Two gripper jaws are kept in step by this wheel, which turns 286° back and forth between their racks. The racks have module 1 and 20° teeth, with pitch lines 12 mm either side of the axis and full teeth from 0.6 to 10.4 mm above the wheel's lower face, the datum. It runs on an 8 × 11 × 10 mm needle cage without an outer ring, between flat thrust washers 12.3 mm apart in a 27 mm pocket. If one jaw is blocked at 8 bar, each mesh carries 815 N; the total play in a mesh should be 0.05 mm, and 800 wheels are needed a year.

Pitch lines 24 mm apart fix 24 teeth and an outside diameter of 26 mm, which leaves 0.5 mm all round in the pocket. A height of 12 mm covers the racks' full teeth and leaves 0.3 mm of end play.

Blocked, a tooth's root sees about 815 / (9.7 × 0.34) = 247 MPa, and the needles run directly on the bore. Both call for a hard surface, so the wheel is 16MnCr5: turned, hobbed and case-hardened. The bore and faces are then ground, with the wheel held on its teeth's pitch line, so that the 11 mm raceway is true to them. The wall from bore to tooth root is 5.25 mm.

The teeth aren't ground, which saves cost but leaves some scatter from hardening. They are hobbed thin by half of the 0.05 mm play, and finished wheels are measured over pins and graded in steps of 0.01 mm for pairing with their racks.

The part in FreeCAD (millimetres):

```python
"""Pinion. Origin: middle of the lower face; a tooth points to each rack."""

import math
import FreeCAD as App
import Part
from FreeCAD import Vector

BREAK = 0.4  # broken edges and lead-ins
MODULE, TEETH, PRESSURE_ANGLE = 1, 24, 20
BACKLASH = 0.05  # of one mesh in all; pinions are graded over pins and paired with their jaws
THINNING = BACKLASH / 2  # off the teeth of the rack, and off those of the pinion
PITCH_R, TOOTH_PITCH = MODULE * TEETH / 2, MODULE * math.pi
PINION_H, PINION_D = 12, MODULE * (TEETH + 2)
NEEDLE_D = 11


def tooth_gap():
    """One involute gap of the pinion, about +X."""
    alpha = math.radians(PRESSURE_ANGLE)
    base, root, beyond = PITCH_R * math.cos(alpha), PITCH_R - 1.25 * MODULE, PINION_D / 2 + 0.2

    def flank(r):
        roll = math.acos(base / r)
        angle = (TOOTH_PITCH / 2 + THINNING) / (2 * PITCH_R) + math.tan(roll) - roll - math.tan(alpha) + alpha
        return Vector(r * math.cos(angle), r * math.sin(angle), 0)

    side = [flank(base + (beyond - base) * (k / 6) ** 1.5) for k in range(7)]
    foot = side[0] * (root / base)
    spline = Part.BSplineCurve()
    spline.interpolate(side)
    half = [
        Part.makeLine(Vector(root, 0, 0), foot),
        Part.makeLine(foot, side[0]),
        spline.toShape(),
    ]
    end = Part.makeLine(side[-1], Vector(side[-1].x, -side[-1].y, 0))
    other = [e.mirror(Vector(0, 0, 0), Vector(0, 1, 0)) for e in reversed(half)]
    return Part.Face(Part.Wire(half + [end] + other))


pinion = Part.makeCylinder(PINION_D / 2, PINION_H)
pinion = pinion.cut(Part.makeCylinder(NEEDLE_D / 2, PINION_H))
pinion = pinion.makeChamfer(BREAK, [e for e in pinion.Edges if isinstance(e.Curve, Part.Circle)])

# The first gap takes away the seam of the blank, so that no tooth is split by it
gap = tooth_gap().extrude(Vector(0, 0, PINION_H))
gaps = [gap.rotated(Vector(0, 0, 0), Vector(0, 0, 1), i * 360 / TEETH) for i in range(TEETH)]
pinion = pinion.cut(gaps)
pinion.rotate(Vector(0, 0, 0), Vector(0, 0, 1), 90 + 180 / TEETH)

result = pinion
Part.show(result)
```
